Between the front glass of a solar module and its cells we need a clear layer, 500,000 a year, that bonds the two and lets sunlight through. It covers the whole glass, 2272 x 1128 mm, with the frame's walls 1.4 mm beyond each edge, and meets the rear film at the cells' middle plane; cell wires stand 0.29 mm forward of that plane and must not touch the glass. Glass, rear film and backsheet take 4.25 mm of a 5.6 mm frame channel, in which the finished stack needs at least 0.4 mm of silicone on each face, and the bond must last from -40 to +85 °C although glass expands more than the silicon cells, which are up to 182 mm wide.

The layer has to flow round the wires, bond to glass and silicon, and stay soft afterwards. I choose a clear polyolefin elastomer film, which melts in the laminating press. Over 125 K the glass moves about 0.15 mm more than a cell (182 mm × 6.4 millionths per K × 125 K), and a soft film can shear by that much where a rigid bond would load the cell.

The thickness is 0.45 mm from the cells' middle plane. That leaves 0.16 mm between wires and glass; at 0.29 mm they would touch. The stack comes to 4.7 mm, so the channel keeps 0.45 mm for silicone on each face.

The outline is a plain rectangle of 2272 x 1128 mm with square corners and no openings, so it is cut straight from the roll without a mould. It is laid oversize and trimmed to the glass after lamination, so that no edge is left short of film.

CAD program (OpenSCAD, mm):

```openscad
// Front film.

$fn = 96;

length = 2278;
width = 1134;
edge = 3;
sheet_l = length - 2 * edge;
sheet_w = width - 2 * edge;
front_t = 0.45;

translate([-sheet_w / 2, -sheet_l / 2, 0])
    cube([sheet_w, sheet_l, front_t]);
```
